Each steering fin of our underwater vehicle turns on a shaft that leads from a dry gear room into the sea. Distances are outward from the hull's centreline.

- 31.5 to 42.9 mm: gear with an 8 mm D-shaped bore, flat 3.23 mm from centre. An M3 set screw comes through the flat's side at 38.4 mm.
- 43 to 55 mm: two plain bushes, 8 mm bore, then a 0.5 mm shim. A DIN 471 circlip, 8 x 0.8, rests on the shim.
- 57 to 62 mm: rubber lip seal for 8 mm.
- 70.5 to 92 mm: the fin's blind D-shaped socket, 8.2 mm, flat 3.3 mm from centre on the same side. An M3 screw crosses at 80 mm, parallel to the flat.

Worst load: 100 N sideways at the fin's tip, at 143 mm, up to 64 mm behind the axis. Salt water at 10 bar. We use 160 a year.

Bending sets the material. At the circlip groove, 7.6 mm across, 100 N × 87 mm over 43 mm³ is 200 MPa. At the tip's rear corner 6.4 N m of twist adds 74 MPa of shear, about 240 MPa together. The M3 thread at 80 mm is the weaker place: it opens where a sideways load bends the shaft most, and leaves 21 mm³. If the shaft takes all the bending there, 100 N × 63 mm is 300 MPa, about 340 MPa with the twist. Cold-drawn 316 yields at 400 MPa and stands salt water.

The shaft is 60 mm long, from 32 to 92 mm, and ground to 7.97 mm all along for bushes and seal. Both ends are chamfered, so they start easily in the seal and the sockets. The seal goes on after the circlip, over the M3 thread and the step at the end of the outer flat, which can cut its lip. Slide it on over a thin sleeve that covers the shaft from its outer end to 65 mm, then draw the sleeve off.

Two flats lie 3.2 mm from centre on the same side, which times gear and fin to each other. The outer one starts at 70 mm, so the seal's lip runs on full round. The set screw enters a dimple 2 mm deep in the inner flat; a pull on the fin then can't draw the shaft out. The circlip stops it going in. An M3 thread across the shaft at 80 mm holds the fin.

The part in build123d (millimetres):

```python
"""Fin shaft."""

from build123d import *

FIN_SCREW_R = 80
FIN_SHAFT_D, FIN_JOURNAL_R, FIN_SHAFT_FROM, FIN_SHAFT_TO, FIN_FLAT = 8, 3.985, 32, 92, 3.2
BUSH_T = 1
FIN_BUSHES = (44, 54)
FIN_SHIM = (14, 0.5)
GEAR_TOP, FIN_CLIP_R = FIN_BUSHES[0] - BUSH_T - 0.1, FIN_BUSHES[1] + BUSH_T + FIN_SHIM[1]
FIN_FLATS, GEAR_DIMPLE = ((FIN_SHAFT_FROM, GEAR_TOP), (70, FIN_SHAFT_TO)), (3.175, 2)
FIN_CLIP_GROOVE = (3.8, FIN_CLIP_R, FIN_CLIP_R + 0.9)  # DIN 471, 8 x 0.8
FIN_SHAFT_OUT = [(2.9, FIN_SHAFT_FROM), (FIN_JOURNAL_R, FIN_SHAFT_FROM + 1.5), (FIN_JOURNAL_R, FIN_SHAFT_TO - 1.2), (3.5, FIN_SHAFT_TO)]
GEAR_SCREW_R = 38.4


def facing(way, y, x=0, z=0):
    """A place whose z points aft (way 1) or forward (way -1)."""
    return Pos(x, y, z) * Rot(-90 * way, 0, 0)


UNDER = (Align.CENTER, Align.CENTER, Align.MAX)


def half_section(outside, inside=None, plane=Plane.XZ):
    """The sketch of a turned piece, between its outer and inner outlines."""
    inside = inside or [(0, outside[0][1]), (0, outside[-1][1])]
    with BuildSketch(plane) as section:
        with BuildLine():
            for outline in (outside, inside):
                for a, b in zip(outline, outline[1:]):
                    if len(b) == 3:
                        RadiusArc(a[:2], b[:2], -b[2])
                    else:
                        Line(a[:2], b)
            for k in (0, -1):
                if outside[k][:2] != inside[k][:2]:
                    Line(outside[k][:2], inside[k][:2])
        make_face()
    return section.sketch


def straight(r, start, end):
    return [(r, start), (r, end)]


def bore(d, depth):
    Cylinder(d / 2, depth, align=UNDER, mode=Mode.SUBTRACT)


def groove(r, start, end, to_r, axis=Axis.Z):
    revolve(half_section(straight(to_r, start, end), straight(r, start, end), Plane.XZ if axis == Axis.Z else Plane.XY), axis, mode=Mode.SUBTRACT)


with BuildPart() as shaft:
    revolve(half_section(FIN_SHAFT_OUT))
    groove(*FIN_CLIP_GROOVE, FIN_SHAFT_D)
    for start, end in FIN_FLATS:
        with Locations((0, -FIN_FLAT, start)):
            Box(FIN_SHAFT_D, 2, end - start, align=(Align.CENTER, Align.MAX, Align.MIN), mode=Mode.SUBTRACT)
    with Locations(Pos(0, 0, FIN_SCREW_R) * Rot(0, 90, 0)):
        Cylinder(3 / 2, 2 * FIN_SHAFT_D, mode=Mode.SUBTRACT)
    with Locations(facing(-1, -FIN_FLAT, 0, GEAR_SCREW_R)):  # the gear's screw enters here, so that no pull draws the shaft out
        bore(*GEAR_DIMPLE)

result = shaft.part
```
